This hub carries the six folding vanes of a pool cleaner's water turbine and drives two gear trains. Axial positions are from the chamber's middle.
- Turns on a fixed 6.35 mm steel shaft, between stops at -43.8 and +44.1 mm.
- Chamber 54.4 mm wide; its wall is 50.5 mm from the axis in front, 43.5 mm behind. Both side walls have a 20 mm hole.
- Vanes: 52.6 mm long, 1.8 mm thick, bowed 6 mm over a 32.5 mm chord, root bead 5.2 mm, tip bead 3.2 mm. They slide in endwise.
- Vanes stand open in front, each under 11 N of water load, without touching the wall; behind, they fold.
- Drives a 24-tooth gear (-43 to -31 mm, 22.5 mm away) and a 37-tooth gear (38.6 to 43.2 mm, 30.6 mm away), module 1.25, profile shift -0.3.
- 0.16 N m at 450 rpm, 0.4 N m at peak, in sandy pool water.
- 40,000 a year.

The vanes need an exact open position. Six 5.5 mm sockets lie on a radius of 20 mm, and behind each a lip about 10 mm long stops the vane at 51° from the radius. Its tip then reaches 49.3 mm, 1.2 mm short of the front wall. Folded to 92° it would reach only 39.2 mm, so the rear wall can fold it and let it pass. The lip takes the water's load, so the wall doesn't.

Acetal runs wet on steel and suits moulded teeth. A 12-tooth pinion with a shift of +0.3 runs through the whole hub and stands out at both ends, about 0.9 mm clear of the holes. The drum around it is hollowed from both sides to a 2.5 mm middle web, which keeps the walls even and puts the parting there.

A moulded bore with 0.6° of draft would open by 0.9 mm over each half. It is therefore cored small and drilled to 6.6 mm from both ends.

The model, in CadQuery:

```python
"""Turbine hub. A lip behind each socket takes the water's load on the open vane, so that its tip runs clear of the wall."""

from math import acos, atan2, cos, degrees, pi, radians, sin, tan
import cadquery as cq

WALL = 2.5
DRAFT = 0.6  # degrees, on all moulded sides; the shaft's bore is drilled straight
ROOT = 0.8
MODULE, SHIFT = 1.25, 0.3
ROTOR_TEETH = 12
BACKLASH = 0.2
SHAFT_D = 6.35
RUN = 0.25
VANES = 6
VANE_X = 26.3
VANE_T = 1.8
VANE_CHORD = 32.5
VANE_BOW = 6
SOCKET_R, SOCKET_D, HUB_R, HUB_END = 20, 5.5, 24, 43.4
VANE_OPEN = 51
VANE_LIP = 22


def lean(depth, angle=DRAFT):
    return abs(depth) * tan(radians(angle))


def polar(r, angle, about=(0, 0)):
    return (about[0] + r * cos(radians(angle)), about[1] + r * sin(radians(angle)))


def cone(r, start, end, draft, at=(0, 0)):
    """A disc at (y, z), extruded along X; a positive draft narrows it toward the end."""
    solid = cq.Solid.makeCone(r, r - lean(end - start, draft), end - start)
    return cq.Workplane(obj=solid.moved(cq.Plane.named("YZ", (start, *at)).location))


def swung(profile, about, start, angle):
    """A profile of (radius, x) swung about an axis along X, from the start angle on."""
    plane = cq.Plane((0, *about), (0, *polar(1, start)), (0, *polar(1, start - 90)))
    return cq.Workplane(plane).polyline(profile).close().revolve(angle, (0, 0), (0, 1))


def teeth(x, grow=0, addendum=0.9, dedendum=1.25, play=BACKLASH / 2):
    """An involute gear's outline with a tooth on +y; grow moves all flanks outward, for draft."""
    pitch = MODULE * ROTOR_TEETH / 2
    base, pressure = pitch * cos(radians(20)), radians(20)
    root, tip = pitch + MODULE * (SHIFT - dedendum) + grow, pitch + MODULE * (SHIFT + addendum) + grow
    thick = MODULE * (pi / 2 + 2 * SHIFT * tan(pressure)) - play + 2 * grow / cos(pressure)

    def half(r):
        a = acos(min(base / r, 1))
        return degrees(thick / (2 * pitch) + tan(pressure) - pressure - tan(a) + a)

    def point(r, angle):
        return cq.Vector(x, *polar(r, angle))

    edges = []
    for k in range(ROTOR_TEETH):
        at = 360 * k / ROTOR_TEETH
        up, down = ([point(r, at + s * half(r)) for r in (base, (base + tip) / 2, tip)] for s in (-1, 1))
        low = [point(root, at + a) for a in (-half(base), half(base), 360 / ROTOR_TEETH - half(base))]
        edges += [
            cq.Edge.makeLine(low[0], up[0]),
            cq.Edge.makeThreePointArc(*up),
            cq.Edge.makeLine(up[2], down[2]),
            cq.Edge.makeThreePointArc(*down[::-1]),
            cq.Edge.makeLine(down[0], low[1]),
            cq.Edge.makeLine(low[1], low[2]),
        ]
    return cq.Wire.assembleEdges(edges)


seat, bend = (SOCKET_R, 0), VANE_CHORD**2 / (8 * VANE_BOW) + VANE_BOW / 2
root = VANE_OPEN - 90 - degrees(atan2(VANE_CHORD / 2, bend - VANE_BOW))
centre, back = polar(bend, root + 180, seat), bend + VANE_T / 2 + 0.02
slope = lean(VANE_X)

# The socket, and the mouth through which the vane leaves it
socket = cone(SOCKET_D / 2, 0, VANE_X, -DRAFT, seat)
corners = [polar(1, 253, seat), polar(12, -30, seat), polar(14, 30, seat), polar(12, 73, seat)]
wedge = cq.Solid.extrudeLinear(
    cq.Wire.makePolygon([cq.Vector(0, *c) for c in corners], close=True),
    [],
    cq.Vector(VANE_X, *polar(slope, 73 + 90)),  # drafts the side at 73 degrees
)
mouth = cq.Workplane(obj=wedge).intersect(cone(back, 0, VANE_X, -DRAFT, centre))
opening = socket.union(mouth)

# The lip, a curved strip with a round tip
strip = [(back, 0), (back + 2.5, 0), (back + 2.5 - slope, VANE_X), (back + slope, VANE_X)]
tip = [(0, 0), (1.25, 0), (1.25 - slope, VANE_X), (0, VANE_X)]
lip = (
    swung(strip, centre, root, VANE_LIP)
    .union(swung(tip, polar(back + 1.25, root + VANE_LIP, centre), root + VANE_LIP, 180))
    .cut(socket)
)

# The walls left standing around the socket and beside the mouth
walls = cone(SOCKET_D / 2 + 2.3, 0, VANE_X + 1, DRAFT, seat).union(
    cone(3.2, 0, VANE_X + 1, DRAFT, polar(4.6, 73, seat))
)

half = cone(HUB_R, 0, VANE_X, DRAFT)
core = cone(HUB_R - 2.3, WALL / 2, VANE_X, -DRAFT)
for k in range(VANES):
    turn = ((0, 0, 0), (1, 0, 0), 360 * k / VANES)
    half = half.cut(opening.rotate(*turn)).union(lip.rotate(*turn))
    core = core.cut(walls.rotate(*turn))

# The inside corners between the lips' backs and the rim, then those of the hollow
lip_roots = [
    half.edges(cq.selectors.NearestToPointSelector((VANE_X / 2, *polar(HUB_R, 360 * k / VANES - 6)))).val()
    for k in range(VANES)
]
half = half.newObject(lip_roots).fillet(ROOT)
half = half.cut(core.edges("not >X").fillet(ROOT))

rotor = cq.Solid.makeLoft(
    [teeth(-HUB_END, -0.06), teeth(0, lean(HUB_END, DRAFT) - 0.06), teeth(HUB_END, -0.06)], True
)
r = (SHAFT_D + RUN) / 2
bore = (
    cq.Workplane("XY")
    .polyline([
        (-HUB_END, 0),
        (-HUB_END, r + 0.4),
        (0.4 - HUB_END, r),
        (HUB_END - 0.4, r),
        (HUB_END, r + 0.4),
        (HUB_END, 0),
    ])
    .close()
    .revolve(360, (0, 0), (1, 0))
)
hub = half.union(half.mirror("YZ")).union(cq.Workplane(obj=rotor)).cut(bore)

result = hub
```
